A 20 mm port in the side of a robot's turret has to be closed against water-borne overspray, to IP65. A later owner may want to connect air there.
- The port opens in a flat round face, 70 mm across.
- Round the port, the face has a groove from 23 to 31 mm diameter and 2.3 deep, with a 3 mm O-ring in it.
- Two M4 threads, 9 deep, lie opposite each other on a 38 circle.
- The air connection is M10 × 1.5 on the port's axis. Until it is used, a set screw 8 mm long plugs it.
- Nothing should stand proud that can catch a hose or a cloth.
- There is no load beyond the squeeze of the O-ring.
- 300 a year.

Everything here is round and small, so I turn the cover from 6061-T6 bar and drill it. It is a plain disc of 56 mm, which covers the groove and both screws and stays inside the 70 mm face. Its flat underside closes the O-ring groove, so it needs no groove of its own.

The thickness is 6 mm. That gives the M10 thread in the middle four full turns, and the plug's last 2 mm have room in the port behind. The two M4 holes are countersunk, so the screw heads finish flush. They lie outside the O-ring, so their threads need no sealing. The plug's thread lies inside it and leads into the turret, so the plug goes in with thread sealant. White paint matches the turret.

The part in FreeCAD (millimetres):

```python
"""Port cover."""

import FreeCAD as App
import Part
from FreeCAD import Vector

EDGE = 0.5
CLEAR_HOLE = {3: 3.4, 4: 4.5, 5: 5.5, 6: 6.6, 8: 9, 10: 11, 12: 13.5, 16: 17.5}
SUNK_HEAD = 2.24

CENTRE = (0, 0)
PORT_D, PORT_T, PORT_SPOTS = 56, 6, [(38 / 2, 0), (-38 / 2, 0)]


def drilled(x, y, d):
    return Part.makeCylinder(d / 2, PORT_T + 2, Vector(x, y, -1))


def countersunk(shape, spots, size):
    d, sink = CLEAR_HOLE[size], SUNK_HEAD * size
    depth = (sink - d) / 2
    for x, y in spots:
        shape = shape.cut(drilled(x, y, d))
        shape = shape.cut(Part.makeCone(d / 2, sink / 2 + 1, depth + 1, Vector(x, y, PORT_T - depth)))
    return shape


cover = Part.makeCylinder(PORT_D / 2, PORT_T)
cover = cover.makeChamfer(EDGE, [e for e in cover.Edges if isinstance(e.Curve, Part.Circle)])
cover = countersunk(cover, PORT_SPOTS, 4)
cover = cover.cut(drilled(*CENTRE, 10))

result = cover
Part.show(result)
```
